- Job: the visible cover round the inside knob of a door lock. It hides a 54 mm bore and steadies the knob's sleeve.
- Datum: door face and knob axis.
- Sleeve: 22.4 mm outside, turns through the cover. The knob's shank, 24.2 mm across, ends 20.4 mm from the door and lands on the cover when the knob is pushed.
- Backing plate: 61.8 mm across, flat outer face at 7.2 mm, edge rounded 4 mm, rim ending 0.8 mm above the door. The cover must hold on to it for good.
- Two M4 countersunk screws, 90 degree heads 7.5 mm across, 21 mm either side of the axis. Each pulls with up to 550 N.
- Overall width 58 to 72 mm.
- Indoors, handled daily. 200,000 a year.

The cover is wide, shallow and visible, so I draw it from 0.8 mm DC01 steel, pierce it, and paint it black over zinc. It measures 65 mm across.

The rim is rolled under the backing plate's edge and reaches 1.2 mm beneath it, so the cover needs no fastener of its own. A neck rises to 20 mm, just short of the shank, and takes a push on the knob. Its 22.8 mm hole leaves the sleeve 0.2 mm of play all round.

At the screws the sloping face stands about 2 mm clear of the backing plate and would sink under the heads. Each screw therefore sits in a dimple that reaches down to the plate. The dimple's flat ring carries 550 N / 9.9 mm² = 56 MPa. Its wall slopes at 49 degrees, close to the 45 degrees of the screw head.

The model, in CadQuery:

```python
"""Inside rose."""

from math import copysign, cos, radians, sin, tan
import cadquery as cq

CUP_T = 0.8
STRIP_T = 1.2
PLAY = 0.1
ROSE_R, RIM_Z, BEAD_R, BEAD_Z = 32.5, 6, 30.5, 9.5
FIELD_R, FIELD_Z, FIELD_SLOPE, FLARE = 26.3, 8.5, 18, 6
SCREW_X, DIMPLE_D, DIMPLE_HOLE = 21, 8, 5.6
NECK_R = 14
NECK_Z = 20
HEM = 2.8
HEM_R = 1.6
BORE_R = 10
LINER_Z = 7.2
SLEEVE_R = BORE_R + STRIP_T
BEARING_R = SLEEVE_R + 2 * PLAY
SEAT_Z = LINER_Z + CUP_T


def polar(r, angle, x=0, y=0):
    return x + r * cos(radians(angle)), y + r * sin(radians(angle))


def outline(rows):
    """A closed wire through corners (x, y) or (x, y, radius), from a sharp first corner."""
    wire = cq.Workplane("YZ").moveTo(*rows[0])
    for a, b, c in zip(rows, rows[1:], rows[2:] + rows[:1]):
        p = cq.Vector(b[:2])
        if len(b) == 2:
            wire = wire.lineTo(p.x, p.y)
            continue
        back, on = (cq.Vector(a[:2]) - p).normalized(), (cq.Vector(c[:2]) - p).normalized()
        cut = b[2] / tan(back.getAngle(on) / 2)
        start, end = p + back * cut, p + on * cut
        wire = wire.lineTo(start.x, start.y).tangentArcPoint((end.x, end.y), relative=False)
    return wire.close()


def behind(rows, t):
    """The other face of a sheet, t to the right of a line of corners."""
    ways = [(cq.Vector(b[:2]) - cq.Vector(a[:2])).normalized() for a, b in zip(rows, rows[1:])]
    other = []
    for row, a, b in zip(rows, ways[:1] + ways, ways + ways[-1:]):
        p = cq.Vector(row[:2]) + (a + b).cross(cq.Vector(0, 0, t)) * (1 / (1 + a.dot(b)))
        other.append((p.x, p.y, *[r + t * copysign(1, a.cross(b).z) for r in row[2:]]))
    return other


def sheet(rows, t):
    return rows + behind(rows, t)[::-1]


def turned(rows):
    """A profile of (r, z) corners, revolved about the z axis."""
    return outline(rows).revolve(360, (0, 0, 0), (0, 1, 0))


ROSE = [(BEARING_R, NECK_Z), (NECK_R, NECK_Z, 2.2), (NECK_R, FIELD_Z + (FIELD_R - NECK_R) * tan(radians(FIELD_SLOPE)), FLARE),
        (FIELD_R, FIELD_Z, 0.8), (FIELD_R + 0.9, BEAD_Z, 1.4), (BEAD_R, BEAD_Z, 2.6), (BEAD_R, RIM_Z, 0.5), (ROSE_R, RIM_Z, 1.4),
        (ROSE_R, 0, HEM_R), (ROSE_R - HEM, 0)]
DIMPLE = [(0, SEAT_Z), (DIMPLE_HOLE / 2 + 1.5 * PLAY, SEAT_Z), (DIMPLE_D / 2, SEAT_Z + (DIMPLE_D - DIMPLE_HOLE) / 2)]
DIMPLE += [polar(4.5, 75, *DIMPLE[-1])]


def make_outside_rose(rows=ROSE):
    return turned(sheet(rows, CUP_T))


def dimple():
    """The hollow and the back of a screw's seat in the rose."""
    return [turned([*rows, (0, rows[-1][1])]) for rows in (DIMPLE, behind(DIMPLE, CUP_T))]


hollow, back = dimple()
inside = turned([*behind(ROSE, CUP_T / 2), (BEARING_R, -1)])
hole = cq.Workplane("XY").circle(DIMPLE_HOLE / 2).extrude(NECK_Z)

result = make_outside_rose()
for x in (SCREW_X, -SCREW_X):
    result = (
        result.union(back.translate((x, 0, 0)).intersect(inside))
        .cut(hollow.translate((x, 0, 0)))
        .cut(hole.translate((x, 0, 0)))
    )
```
